The cross slide of a small gantry robot is an aluminium channel with a ball screw inside. This part closes the channel's rear end and joins motor, screw bearing and channel.

Positions are from the screw's axis, x sideways and z up.

- Channel end: 140 mm wide, from z −47 to +33. M5 threads at x ±65, z −14 and +24; 5 mm dowel holes at x ±65, z +5.
- Bearing housing, inside: spigot 50 mm across, 4 mm long; M5 threads at x ±31, z ±10.
- Servo motor, outside: 60 mm square, pilot 50 mm across and 2.5 mm long, four clearance holes for M5 on a 70 mm circle at 45 degrees.
- Screw thrust: 1,080 N peak, either way.
- Two cables, 6 and 5 mm, leave the channel near x −48, z +13.
- A disc coupling joins motor and screw, so they must be in line.

Quantity: 5 a year.

Alignment matters most here. Both the housing's spigot and the motor's pilot are 50 mm across, so I give them one through bore. It is cut in a single pass, and the two shafts share its axis. Two dowels set the plate on the channel.

I mill it from 6061, 12 mm thick, to the channel's outline. The two spigots take 6.5 mm of the bore's length and don't meet. The motor screws into threads in the plate. The housing's screws lie partly under the motor's flange, so their heads are sunk 5.5 mm.

Thrust enters at x ±31 and leaves at x ±65, which bends the plate with 540 × 34 = 18 N m. At the bore only 30 mm of height is left, and the stress there is about 26 MPa. A 22 mm hole beside the motor passes both cables.

The model, in CadQuery:

```python
"""Y motor plate. The screw's axis is at x = 0, z = 45; the channel ends at y = 0 and the motor sits on the face at y = 12."""

import cadquery as cq


def grid(us, vs):
    return [(u, v) for u in us for v in vs]


def both(half, middle=0):
    return (middle - half, middle + half)


CLEAR = {3: 3.4, 4: 4.5, 5: 5.5, 6: 6.6, 8: 9, 12: 14, 16: 18}
SINK = {3: 6.5, 4: 8, 5: 9.5, 6: 11, 8: 14}
DOWEL_D = 5
LEAD_IN = 0.5
RAIL_SHOULDER = 2
MOTOR_PILOT = 50
RAM_W = 140
RAM_H = 80
RAM_LOW = -RAIL_SHOULDER
RAM_TOP = RAM_H - RAIL_SHOULDER
Y_AXIS_Z = 45
Y_HOUSING_HOLES = grid(both(31), both(10, Y_AXIS_Z))
MOTOR_PLATE_T = 12
RAM_WAY_D = 22
RAM_FLANGE_HOLES = grid(both(65), (31, 69))
RAM_DOWELS = grid(both(65), [50])
RAM_OUTLET = (-48, 58)

# The motor's face, seen from the channel: local x and y are x and z, and extrusions run toward y = 0
face = cq.Workplane("XZ", origin=(0, MOTOR_PLATE_T, 0))

plate = (
    face.center(0, (RAM_LOW + RAM_TOP) / 2)
    .rect(RAM_W, RAM_H)
    .extrude(MOTOR_PLATE_T)
    .edges("|Y")
    .fillet(2)
)

# A fitted seat with its lead-in
plate = (
    plate.cut(face.center(0, Y_AXIS_Z).circle(MOTOR_PILOT / 2).extrude(MOTOR_PLATE_T))
    .faces(">Y")
    .edges(cq.selectors.NearestToPointSelector((0, MOTOR_PLATE_T, Y_AXIS_Z)))
    .chamfer(LEAD_IN)
)

result = (
    plate
    .cut(face.center(0, Y_AXIS_Z).polarArray(70 / 2, 45, 360, 4).circle(5 / 2).extrude(MOTOR_PLATE_T))
    .cut(face.pushPoints(Y_HOUSING_HOLES).circle(CLEAR[5] / 2).extrude(MOTOR_PLATE_T))
    .cut(face.pushPoints(Y_HOUSING_HOLES).circle(SINK[5] / 2).extrude(5 + 0.5))
    .cut(face.pushPoints(RAM_FLANGE_HOLES).circle(CLEAR[5] / 2).extrude(MOTOR_PLATE_T))
    .cut(face.pushPoints(RAM_DOWELS).circle(DOWEL_D / 2).extrude(MOTOR_PLATE_T))
    .cut(face.pushPoints([RAM_OUTLET]).circle(RAM_WAY_D / 2).extrude(MOTOR_PLATE_T))
)
```
